- Cover on the outside of a grill's end wall. It shields a turning air shutter, lets air through to it, and carries the latch that keeps the end wall shut.
- Datum: the frames' pivot axis at the grill's end; x inward, y sideways from the middle, z up.
- End wall: outer face at x = 8.95, flat.
- Shutter rivet: head 8 mm across at y = 0, z = 84, reaching out to x = 0.1. It may locate the cover.
- Shutter's thumb tab: 5 mm wide, 1.5 mm thick, 15.5 mm from that rivet. It swings 38° upward from y = −15, z = 82, and should be stopped at both ends.
- Air ports behind: centred near (7, 68) and (−14, 74) in y and z.
- Latch: turns on a rivet with a 3 mm tail at y = −40, z = 88, and must pass just outside a rail face at x = 2.2.
- Two rails lean 35° outward; the cover swings in between them. Their edges lie up to 9 mm inside planes through the pivot axis.
- Hot, outdoors. 40,000 needed yearly.

The latch sets the height of this cover: its seat must lie just outside the rail face at x = 2.2, so the plate's outer face is at 1.6. Top and foot are folded back 7.35 mm to stand on the end wall, where they are tack welded.

The outline follows the rails: 112 mm wide at the top, 6.5 mm at the foot, with at least 1 mm to each rail, so the cover passes between them as the wall swings. It reaches from z = 22 to 99.

An 8.2 mm hole fits over the shutter rivet's head and centres the plate for welding. The plate can still turn on the round head, so the welding jig must hold its top edge level. The thumb tab runs in an arc slot 3.2 mm wide, whose ends stop it. Two openings in front of the ports give about 160 mm², and the open sides let in more. The latch rivet has a 3.1 mm hole.

The plate is 0.76 mm 430 stainless, like metal for the weld, and comes complete from a progressive die that carries it at its widest part.

CAD program (CadQuery, mm):

```python
"""End plate. Stands on the end wall, piloted by the shutter's rivet. It covers the shutter, carries the latch, and passes between the rails' webs."""

from math import cos, radians, sin
import cadquery as cq

LEAN = 35  # of each half from the vertical
THIN, THICK = 0.76, 1.52  # sheet gauges, each bent to an inside radius of its thickness
SIN, COS = sin(radians(LEAN)), cos(radians(LEAN))
RAIL = 22
WEB = RAIL / 2 - 2 * THICK
PIN_BORE = 3.3
HINGE_INSET = 7.3
FLAP_INSET = HINGE_INSET + PIN_BORE / 2
PLATE_INSET, PLATE_TOP, PLATE_FOOT, PLATE_GAP = 1.6, 99, 22, 2
AIR_OPENINGS = [[(9, 74), (9, 64), (-2, 66), (-2, 74)], [(-5, 74), (-5, 66), (-21, 72)]]
STUD_Z = 84
STUD_HEAD_D = 8
STUD_TAIL_HOLE = 3.1
SHUTTER_SWING = 38
THUMB_R = 15.5
THUMB_ANGLE = 262
THUMB_SLOT, THUMB_SPAN = 3.2, 6  # the arc slot's width, and the degrees that it runs on past the tab's middle
LATCH_AT = (-40, 88)


def slope_y(offset, z):
    """Half the width of the V at height z, between faces with this offset."""
    return (offset + z * SIN) / COS


def facing_out(inset):
    """The plane of the shutter's rivet: x upright, z out of the grill's end."""
    return cq.Plane(origin=(inset, 0, STUD_Z), xDir=(0, 0, 1), normal=(-1, 0, 0))


def polar(radius, angle):
    """Point at this radius and angle in degrees."""
    return (radius * cos(radians(angle)), radius * sin(radians(angle)))


low, high = PLATE_FOOT + 2 * THIN, PLATE_TOP - 2 * THIN
narrow, wide = slope_y(-WEB - PLATE_GAP, PLATE_FOOT), slope_y(-WEB - PLATE_GAP, high)
side = [(narrow, PLATE_FOOT), (narrow, low), (wide, high), (wide, PLATE_TOP)]
depth, height = FLAP_INSET - PLATE_INSET, PLATE_TOP - PLATE_FOOT

# Channel with a flange at the foot and at the top
inside = (
    cq.Workplane("XZ", origin=(PLATE_INSET + THIN, 0, PLATE_FOOT + THIN))
    .rect(depth, height - 2 * THIN, centered=False)
    .extrude(wide + 1, both=True)
    .edges("|Y and <X")
    .fillet(THIN)
)
part = (
    cq.Workplane("XZ", origin=(PLATE_INSET, 0, PLATE_FOOT))
    .rect(depth, height, centered=False)
    .extrude(wide, both=True)
    .edges("|Y and <X")
    .fillet(2 * THIN)
    .cut(inside)
)

# Outline between the rails' webs
outline = (
    cq.Workplane("YZ")
    .polyline(side + [(-y, z) for y, z in reversed(side)])
    .close()
    .extrude(RAIL, both=True)
)
part = part.intersect(outline)

# Air openings and the latch's hole
wall = cq.Workplane("YZ", origin=(PLATE_INSET, 0, 0))
for corners in AIR_OPENINGS:
    opening = wall.polyline(corners).close().extrude(THIN).edges("|X").fillet(1)
    part = part.cut(opening)
part = part.cut(wall.center(*LATCH_AT).circle(STUD_TAIL_HOLE / 2).extrude(THIN))

# Rivet's head and the thumb tab's arc slot
part = part.cut(
    cq.Workplane(facing_out(PLATE_INSET)).circle(STUD_HEAD_D / 2 + 0.1).extrude(-THIN)
)
start = THUMB_ANGLE - THUMB_SPAN
end = THUMB_ANGLE + SHUTTER_SWING + THUMB_SPAN
middle = (start + end) / 2
inner, outer = THUMB_R - THUMB_SLOT / 2, THUMB_R + THUMB_SLOT / 2
thumb_slot = (
    cq.Workplane(facing_out(PLATE_INSET))
    .moveTo(*polar(outer, start))
    .threePointArc(polar(outer, middle), polar(outer, end))
    .tangentArcPoint(polar(inner, end), relative=False)
    .threePointArc(polar(inner, middle), polar(inner, start))
    .tangentArcPoint(polar(outer, start), relative=False)
    .close()
    .extrude(-THIN)
)
part = part.cut(thumb_slot)

result = part
```
